An orbital sander hangs from an air slide on a robot and, bolted on directly, would rise to 6.5 mm under a rail; this piece lowers it so that at least 40 mm stays free for hoses. From the front end of the slide's carriage, which is 26 mm wide and 84 mm long, two M5 screws stand at 28 and 56 mm. They come up from the sander's clamp, through a block 40 mm wide and 76 mm long, flush at the front, then through this piece and the carriage into two tapped saddles on top. A knock pushes the sander up with 290 N at 112 mm from the carriage's front end and 26.5 mm to the side of its middle line; 4,000 are needed a year, for dusty indoor use.

At least 33.5 mm of height is missing, and stock T-slot extrusion of 40 mm gives 46.5 mm of free space. It also matches the width of the block below. Bought as a bar in 6063-T6, it needs only a saw and a drill.

The length is 76 mm, like the block. Two 5.5 mm holes cross it at 28 and 56 mm from the front end, in the middle of the slots, where the screws pass through the core.

The knock acts 36 mm beyond the riser's far end and tries to open the joint at the front. The front screw takes most of that: 290 × 36 × 48 / (48² + 20²) = 185 N. The knock also acts 13.5 mm beyond the carriage's side edge, which adds 290 × 13.5 / 13 / 2 = 151 N to each screw. Together that is at most 336 N, still little for an M5. The carriage bears on both sides of the 8 mm slot.

A solid block would do the same job at about twice the weight, all of it carried by the slide.

CAD program (build123d, mm):

```python
"""Riser."""

from build123d import *

CLEAR = {2.5: 2.9, 3: 3.4, 4: 4.5, 5: 5.5, 6: 6.6, 8: 9}
CARRIAGE_L = 84
RISER, RISER_L, RISER_PITCH = 40, 76, 28  # its front end is flush with the carriage's
CUT = Mode.SUBTRACT


def slotted_section(cell, cells):
    """T-slot extrusion: square cells in a row along X, each with a screw port."""
    slot = {45: [(4, -1), (4, 4), (10, 4), (10, 8), (4, 14)], 40: [(4, -1), (4, 4), (10, 4), (10, 6.5), (4, 12.5)]}[cell]
    hollow, wall = {45: (7, 2.5), 40: (5.5, 2)}[cell]  # in the corners
    outline = [(x, depth - cell / 2) for x, depth in slot]
    outline += [(-x, y) for x, y in reversed(outline)]
    middles = [(k - (cells - 1) / 2) * cell for k in range(cells)]
    with BuildSketch() as section:
        RectangleRounded(cells * cell, cell, cell / 15)
        faces = [Pos(x, 0) * Rot(0, 0, a) for x in middles for a in (0, 180)] + [Pos(middles[0], 0) * Rot(0, 0, -90), Pos(middles[-1], 0) * Rot(0, 0, 90)]
        with Locations(*faces):
            Polygon(*outline, align=None, mode=CUT)
        with Locations(*[(x, 0) for x in middles]):
            Circle(3.4, mode=CUT)
        with GridLocations(cells * cell - 2 * wall - hollow, cell - 2 * wall - hollow, 2, 2):
            RectangleRounded(hollow, hollow, 1, mode=CUT)
        for x in middles[1:]:
            with Locations((x - cell / 2, 0)):
                Polygon((10, -20), (10, -13), (15.5, -7), (15.5, 7), (10, 13), (10, 20), (-10, 20), (-10, 13), (-15.5, 7), (-15.5, -7), (-10, -13), (-10, -20), align=None, mode=CUT)
    return section.face()


RISER_HOLES = [(CARRIAGE_L + way * RISER_PITCH) / 2 for way in (-1, 1)]  # from the front end
section = slotted_section(RISER, 1)
length = RISER_L
holes = RISER_HOLES
d = CLEAR[5]

with BuildPart() as piece:
    extrude(section, length, dir=(0, 0, 1))
    with Locations(*[Pos(0, 0, z) * Rot(90, 0, 0) for z in holes]):
        Hole(d / 2)

result = piece.part
```
